Two blades side by side bridge the fixed contacts of a switch pole, carrying 200 A and, in a fault, 8 kA between them; 160,000 are made a year. They sit in a rotor's window 12.1 wide, on a 3 mm pin along the rotor axis and on either side of a web 2 thick, and at each end they grip a knife 3 thick that begins 20 from the axis, measured along the contacts' plane, and rises 17.5 above it; the edge that the closing blades meet is bevelled to 1.3 thick. A spring presses each blade end with 23 N, the rotor turns them from 35 to 75 degrees to that plane, the housing leaves a radius of 29, and the arc plates leave a slot 9.6 wide for the pair; the contacts are greased.

Current sets the section. Two blades of 12 x 2.5 give 60 mm2, or 3.3 A/mm2. At the pin hole 2 x 8.7 x 2.5 = 43.5 mm2 remain, or 4.6 A/mm2 over a short length. The blades are stamped from copper ETP and silver plated, which keeps the contact resistance low.

At 56 long they overlap the knives by up to 6 mm. Square corners would sweep a radius of 28.6. Rounded to 3, they sweep 28.2 and clear the housing by 0.8.

The knife holds each blade 0.5 off the rotor's web, so the springs press on the knife and not on the web. A hole of 3.3 on the 3 mm pin lets the blade tilt to follow it.

In a fault the blades carry 4 kA each, 5.5 apart, and attract each other over the 2 x 20 / cos 35° = 49 between the knives. Thin wires would pull with 2e-7 x 4000² x 49 / 5.5 = 28.5 N; blades 12 wide and so close together pull with about 0.68 of that, 19 N, half of which adds to the grip at each end. Edges rounded to 0.3 slide over the knives without scraping off the silver.

The model, in CadQuery:

```python
"""Contact blade. Its edges are tumbled round, and its tips run in contact grease."""

import cadquery as cq

BLADE_L, BLADE_W, BLADE_T, BLADE_CORNER = 56, 12, 2.5, 3
BLADE_HOLE, BLADE_EDGE = 3.3, 0.3

blade = (
    cq.Workplane("XY")
    .box(BLADE_T, BLADE_L, BLADE_W)
    .edges("|X")
    .fillet(BLADE_CORNER)
    .faces("|X")
    .edges()
    .fillet(BLADE_EDGE)
    .faces(">X")
    .workplane(origin=(0, 0, 0))
    .hole(BLADE_HOLE)
)

result = blade
```
